A transformer's laminated core must touch earth at one strap only, or current circulates through the second contact. Yet its lower yoke rests on two steel feet. This pad goes between yoke and foot.

Seen from the middle of the core's depth, the yoke's flat underside reaches 79 to front and rear; beyond that it steps up by 5. It is made of 0.23 sheets on edge, which run along the yoke. The foot crosses under it, 80 wide, and lies 5 below. The flat runs on past the foot on both sides.

Core and coils weigh 1300 kg, so each pad bears 1300 x 9.81 / 2 = 6.4 kN. It lies in mineral oil at up to 100 °C for decades, after drying at 120 °C, and can't be reached again. Each transformer takes two, which makes 1000 a year.

Pressboard insulates, soaks up oil and stands the drying heat, and it is cut from sheet on a steel-rule die. Rubber would creep under a load that never comes off.

The pad is a plain rectangle, 70 x 158 and 5 thick, which fills the gap. It is as long as the flat is deep, so every sheet of the yoke's widest packet stands on it. A shorter one would leave the outer sheets held up by friction alone.

Across the foot it is 70 wide, 5 less than the steel on each side. It can sit a little out of place and still be fully supported, and at its edges 5 of oil still part yoke and foot. The pressure is low: 6400 N / (70 x 158) = 0.6 MPa.

It has no holes. Resin holds it on the foot.

The part in FreeCAD (millimetres):

```python
"""Foot pad."""

import FreeCAD as App
import Part
from FreeCAD import Vector

BASE_H = 80
PLATE_T = 6
FLOOR_Z = BASE_H + PLATE_T
YOKE_Z = 185
PACKETS = [(140, 79), (130, 93), (120, 102), (100, 114), (80, 122), (50, 130)]  # strip width, half the stack; 314 cm2 net
YOKE_H = PACKETS[0][0]
FOOT_T = 16
FOOT_PAD_W = 70
FOOT_CUSHION_GAP = 8
FOOT_Z = FLOOR_Z + FOOT_CUSHION_GAP
length = FOOT_PAD_W
width = 2 * PACKETS[0][1]
thickness = YOKE_Z - YOKE_H / 2 - FOOT_Z - FOOT_T

result = Part.makeBox(length, width, thickness, Vector(-length / 2, -width / 2, 0))
Part.show(result)
```
